Four shafts leave a breaker's front cover, and rain must not follow them in (IP65, -40 to +40 °C). One sealing piece fits all four; 12,000 a year.

From the cover's outer face, on the shaft's axis:
- Shaft 15.94 mm, turning by about 40 degrees at most, by hand or spring. It carries two O-rings 13 x 2 in grooves of 13 mm diameter, centred 4 mm behind and 1 mm in front of that face.
- The part is pushed on from the front, over these rings.
- Cover: 2.5 mm sheet with a 30 mm hole. Behind it lies a ring of 36 mm bore with three M5 threads on a 56 mm circle.
- An O-ring 66 x 2 seals the part to the cover.
- Three M5 screws hold it from the front, each with a bonded seal under its head, 5.7 mm in bore, 10 mm across and 1 mm thick.
- Bearings elsewhere guide the shaft; the part must centre itself on it.
- Room: 11 mm in front and 13 mm behind. The closest two shafts are 75.5 mm apart.

12,000 a year pay for a die, so this is an aluminium A380 casting with slight draft on its walls. Only the bore is machined, because O-rings slide in it.

The bore is 16.1 mm. It squeezes the shaft's rings from 2 to 1.55 mm, or 22%. A flange 5 mm thick would hold just one of them, so a 28 mm spigot reaches 9 mm back through the cover, and the bore is 14 mm long. At its rear it opens to 17.7 mm, wider than the rings' free 17 mm, so they slip in without being cut.

The spigot has 1 mm of play in the cover's hole, but only 0.2 mm at the 0.8 mm radius in its root, and the screw holes have at least 0.3 mm round the M5. Pushed the full 0.3 mm aside, the flange rides up on that radius by less than 0.01 mm, which the large O-ring takes up. The flange can therefore settle on the shaft before it is tightened.

A groove 1.5 mm deep in the back squeezes the large O-ring by a quarter. It lies outside the screws, so water creeping under the rim reaches neither their holes nor the shaft's. From the front, the bonded seals under the screws' heads must close those holes, for they open inside the O-ring. As drawn they can't be relied on to do so. The draft widens each hole to 6.4 mm in front, so with the flange 0.3 mm aside the hole's edge lies 3.5 mm from the screw's axis, and a seal's rubber lip reaches only from 2.85 to about 3.5 mm. The holes' draft must be turned round, to leave 5.6 mm in front: the edge then stays within 3.1 mm, under the lip, and the M5 keeps its 0.3 mm. The 75 mm diameter just fits between neighbouring shafts.

CAD program (CadQuery, mm):

```python
"""Shaft flange. The shaft's O-rings run in its bore."""

import math
import cadquery as cq


def polar(radius, angle):
    return (radius * math.cos(math.radians(angle)), radius * math.sin(math.radians(angle)))


STUB_D = 16  # every shaft leaves the cover at this size
FLANGE_D = 75
FLANGE_T = 5
FLANGE_SPIGOT = 28
FLANGE_LONG = 14
FLANGE_THREAD = 5
FLANGE_SCREWS = [polar(28, a) for a in (90, 210, 330)]
FLANGE_GROOVE = (65.2, 71, 1.5)  # inside, outside, depth, for an O-ring 66 x 2


def shaft_flange(*bore):
    """Die-cast round a bore. The O-ring in its back seals on the cover, outside the screws."""
    back, rim, spigot, draft = FLANGE_T - FLANGE_LONG, FLANGE_D / 2, FLANGE_SPIGOT / 2, 0.2
    inner, outer, deep, hole = FLANGE_GROOVE[0] / 2, FLANGE_GROOVE[1] / 2, FLANGE_GROOVE[2], (FLANGE_THREAD + 1) / 2
    groove = [(inner, 0), (inner + draft, deep), (outer - draft, deep), (outer, 0)]
    profile = [*bore, (spigot - 0.5, back), (spigot, 0), *groove, (rim, 0), (rim, 2.2), (rim - draft, FLANGE_T)]
    body = (
        cq.Workplane("XZ")
        .polyline(profile)
        .close()
        .revolve(360, (0, 0, 0), (0, 1, 0))
    )
    # both ends of the spigot, then the front of the rim
    body = body.edges("%CIRCLE").filter(lambda e: spigot - 1 < e.radius() < spigot + 1).fillet(0.8)
    body = body.faces(">Z").edges(cq.selectors.RadiusNthSelector(-1)).fillet(1)

    cone = cq.Solid.makeCone(hole - draft, hole + draft, FLANGE_T)
    screws = cq.Workplane("XY").pushPoints(FLANGE_SCREWS).eachpoint(lambda loc: cone.moved(loc))
    return body.cut(screws)


bore, back = STUB_D / 2 + 0.05, FLANGE_T - FLANGE_LONG

result = shaft_flange((bore, FLANGE_T), (bore, back + 2), (bore + 0.8, back))
```
